The inner pole of a ring magnet is needed, 1,500 a year. It gathers the flux of six arc segments and leads it to its front end, close to a steel sheet; some must also go back through its rear screw.

Datum: the front face of an aluminium plate behind the magnets, z forward.

- Magnets: 13 mm inside diameter, z 0 to 25, bonded to this part.
- Plate: z -4 to 0, 9 mm hole. This part pulls on it with 2 kN.
- Piston disc: 9 mm socket from z -4.3 down to its floor at z -10.3, with an O-ring sealing on this part's side there.
- M5 screw from the rear, tip at z -3.1, tightened to 2 N m before the magnets go in. A steel sleeve already surrounds the part then, so only its front end can be held.

The front chamber sees compressed air that may be moist.

Flux decides the material: a low-carbon free-cutting steel, 11SMnPb30, turned from bar and nickel plated against moist air.

The body is 12.9 mm across, which leaves 0.05 mm all round for glue. It is 25 mm long, as long as the magnets; a pole standing far past them would saturate and waste pull.

At the rear it steps down to an 8.94 mm stub, 10 mm long. The shoulder bears on the plate, and the stub stops 0.3 mm short of its socket's floor, so the plate takes all the clamp. The M5 thread is 9.5 mm deep and the screw engages about 6.9 mm of it.

To hold the core against the screw's torque, a 4 mm hexagon is broached 3 mm deep in the front end, over a 4.1 mm pilot hole. It takes a standard key and removes little pole steel.

The model, in build123d:

```python
"""Core. Inner pole, with a tapped stub for the piston screw and a socket for the key. Origin: the stub's shoulder."""

import math
from build123d import *

M5 = (5, 0.8, 4.2)
DRILL_POINT = 140
EDGE = 0.3  # edge break and lead-in
FINE_EDGE = 0.2
CLOSE_PLAY = 0.06  # on diameter, off the stub; nickel takes 0.01 of it
BOND_GAP = 0.1  # on diameter, and between magnet segments
STUB_D, STUB_L = 9, 10
MAGNET_BORE = 13
MAGNET_L = 25
CORE_THREAD, CORE_DRILL = 9.5, 12
KEY_AF, KEY_DEPTH, KEY_PILOT_D, KEY_DRILL = 4, 3, 4.1, 3.8  # a 4 mm hexagon key holds the core against the screw


class Turned(BasePartObject):
    """A half section (radius, z) revolved about Z."""

    def __init__(self, *points, mode=Mode.ADD):
        with BuildPart() as turned:
            with BuildSketch(Plane.XZ):
                Polygon(*points, align=None)
            revolve(axis=Axis.Z)
        super().__init__(turned.part, mode=mode)


def point_length(drill):
    return drill / 2 / math.tan(math.radians(DRILL_POINT / 2))


def blind_hole(d, depth, drill, drilled, flat=False):
    """Half section of a chamfered hole under z = 0: tapped or reamed to depth, drilled further."""
    tip = drilled if flat else drilled + point_length(drill)
    return [(0, 0), (d / 2 + FINE_EDGE, 0), (d / 2, -FINE_EDGE), (d / 2, -depth),
            (drill / 2, -depth), (drill / 2, -drilled), (0, -tip)]


def tapped_hole(thread, depth, drilled, flat=False):
    return blind_hole(thread[0], depth, thread[2], drilled, flat)


STUB_R = (STUB_D - CLOSE_PLAY) / 2
CORE_R = (MAGNET_BORE - BOND_GAP) / 2
CORE_OUTSIDE = [(STUB_R - EDGE, -STUB_L), (STUB_R, EDGE - STUB_L), (STUB_R, 0), (CORE_R - FINE_EDGE, 0),
                (CORE_R, FINE_EDGE), (CORE_R, MAGNET_L - EDGE), (CORE_R - EDGE, MAGNET_L)]
KEY_MOUTH_D = KEY_AF / math.cos(math.radians(30)) + FINE_EDGE
KEY_PILOT = [(0, 0), (KEY_MOUTH_D / 2, 0), (KEY_PILOT_D / 2, (KEY_PILOT_D - KEY_MOUTH_D) / 2),
             (KEY_PILOT_D / 2, -KEY_DRILL), (0, -KEY_DRILL - point_length(KEY_PILOT_D))]

with BuildPart() as core:
    Turned((0, -STUB_L), *CORE_OUTSIDE, (0, MAGNET_L))
    with Locations(Plane((0, 0, -STUB_L), z_dir=(0, 0, -1))):
        Turned(*tapped_hole(M5, CORE_THREAD, CORE_DRILL), mode=Mode.SUBTRACT)
    with Locations((0, 0, MAGNET_L)):
        Turned(*KEY_PILOT, mode=Mode.SUBTRACT)
    with BuildSketch(Plane.XY.offset(MAGNET_L)):
        RegularPolygon(KEY_AF / 2, 6, major_radius=False)
    extrude(amount=-KEY_DEPTH, mode=Mode.SUBTRACT)

result = core.part
```
